Each drive wheel of our robot slides up and down on two 12 mm rods. This part hangs under the base plate and holds the rods' lower ends. One design should serve left and right; 2,000 a year.

Datum: the plate's underside, midway between the rods. The rods stand 42 mm ahead of and behind it, end 62.5 mm below the plate, and have M6 threads in their ends. The plate is 6 mm steel with an opening from 80 mm ahead to 80 mm behind; the tips of other screws come through flush at ±99 mm. The wheel's inner face is 27.5 mm outboard. A block 40 mm wide and 116 mm long moves on the rods. Midway between them a 15 mm rubber buffer with an M4 stud stops it, with 110 N when the wheel hangs. The 20 mm axle, outboard of the block, then has its underside 50 mm below the plate, and sinks up to 4.5 mm further in a drop.

At the rods, expect 170 N fore and aft and 250 N sideways. It runs close to wet floors.

The part must reach under a moving block and come back up to the plate on both sides of the opening, so it is a hat section, folded from laser-cut 4 mm S235. Its legs stand just outside the 160 mm opening, and four M5 bolts hold its brims.

Fore and aft, the two legs bend as a frame: 85 N x 62 mm / 2 = 2.6 N m each, on a section of 136 mm³, so 19 MPa. Sideways they work across their full 51 mm width and are far stiffer.

That width leaves 2 mm to the wheel. Two cheeks, 16 mm high, are folded up from the floor to stiffen it, with reliefs at their ends. They stand 43 mm apart inside, so the 40 mm block can sink between them. Unnotched, the outer one would be 0.5 mm under the hanging axle. A 4 mm notch would leave 4.5 mm for the buffer to give; the axle sinks just as far in a drop, so with the coating and the folds' tolerance it could strike the cheek. The notch is therefore 5 mm deep, which leaves 1 mm in a drop for both. Both cheeks are notched, so the part fits either side. The buffer's thread is tapped in the floor. Powder coated.

The model, in CadQuery:

```python
"""Yoke. Hat section under the base plate on which the guide rods stand; two cheeks, folded up from its floor, stiffen it.

z = 0 is the underside of its floor, 66.5 mm below the plate's underside; y runs fore and aft.
"""

import cadquery as cq

WHEEL_D = 140
AXLE_Z = WHEEL_D / 2
AXLE_FLAT = 6.5
CASTOR_H = 100
DROOP = 10  # the drive wheel follows a hollow this deep
ROD_Y = 42
CLAMP_T = 8
BUFFER = (15, 8, 4, 6)
YOKE_W = 51
YOKE_L = 168
YOKE_T, YOKE_FLANGE, YOKE_BOLTS = 4, 24, (28, 198)
CHEEK_L, CHEEK_H = 142, 16
AXLE_NOTCH_R, AXLE_NOTCH_H = 12, 5  # room in the cheeks for the axle's shoulder while the buffer gives
CLAMP_Z = AXLE_Z - AXLE_FLAT - CLAMP_T
ROD_Z = CLAMP_Z - DROOP - BUFFER[1]
YOKE_Z = ROD_Z - YOKE_T
BASE_Z = CASTOR_H
CLEAR = {3: 3.4, 4: 4.5, 5: 5.5, 6: 6.6, 10: 11}  # ISO 273 medium
SIDES = (1, -1)


def corners(size, at=(0, 0)):
    return [(at[0] + i * size[0] / 2, at[1] + j * size[1] / 2) for i in SIDES for j in SIDES]


RODS = [(0, s * ROD_Y) for s in SIDES]
SPRING_BRIDGE_FEET = [(0, s * YOKE_BOLTS[1] / 2) for s in SIDES]


def hat_section(brim):
    """Hat that spans the wheel bay: its web lies on z = 0, and its brims end at this height.

    The inside radius of its bends is one thickness.
    """
    leg, tip = YOKE_L / 2, YOKE_L / 2 + YOKE_FLANGE
    inner = leg - YOKE_T

    def at_bend(edge):
        return abs(edge.Center().y) < tip - 1

    def at_inside(edge):
        return 1 < edge.Center().z < brim - 1

    return (
        cq.Workplane("YZ")
        .polyline([
            (-tip, brim), (-inner, brim), (-inner, YOKE_T), (inner, YOKE_T), (inner, brim), (tip, brim),
            (tip, brim - YOKE_T), (leg, brim - YOKE_T), (leg, 0), (-leg, 0), (-leg, brim - YOKE_T), (-tip, brim - YOKE_T),
        ])
        .close()
        .extrude(YOKE_W / 2, both=True)
        .edges("|X").filter(lambda e: at_bend(e) and at_inside(e)).fillet(YOKE_T)
        .edges("|X").filter(lambda e: at_bend(e) and not at_inside(e)).fillet(2 * YOKE_T)
    )


web, cheek, brim = YOKE_T / 2, YOKE_W / 2, BASE_Z - YOKE_Z

reliefs = (  # bend reliefs
    cq.Workplane("XY", origin=(0, 0, web))
    .pushPoints([(s * YOKE_W / 2, 0) for s in SIDES])
    .box(5 * YOKE_T, CHEEK_L + 2 * YOKE_T, YOKE_T)
)

cheeks = (
    cq.Workplane("XZ")
    .polyline([
        (-cheek, CHEEK_H), (-cheek, 0), (cheek, 0), (cheek, CHEEK_H),
        (cheek - YOKE_T, CHEEK_H), (cheek - YOKE_T, YOKE_T), (YOKE_T - cheek, YOKE_T), (YOKE_T - cheek, CHEEK_H),
    ])
    .close()
    .extrude(CHEEK_L / 2, both=True)
    .edges("|Y").edges("<<Z[1]").fillet(YOKE_T)
    .edges("|Y").edges("<Z").fillet(2 * YOKE_T)
)

axle_notch = (
    cq.Workplane("YZ")
    .center(0, CHEEK_H - AXLE_NOTCH_H + AXLE_NOTCH_R)
    .circle(AXLE_NOTCH_R)
    .extrude(YOKE_W, both=True)
)

yoke = (
    hat_section(brim)
    .cut(reliefs)
    .union(cheeks)
    .cut(axle_notch)
    .copyWorkplane(cq.Workplane("XY", origin=(0, 0, brim)))
    .pushPoints(corners(YOKE_BOLTS) + SPRING_BRIDGE_FEET)  # the middle holes clear the tips of the other screws in the plate
    .hole(CLEAR[5])
    .copyWorkplane(cq.Workplane("XY", origin=(0, 0, brim)))
    .pushPoints(RODS)
    .hole(CLEAR[6])
    .copyWorkplane(cq.Workplane("XY", origin=(0, 0, brim)))
    .pushPoints([(0, 0)])
    .hole(BUFFER[2])  # tapped
)

result = yoke
```
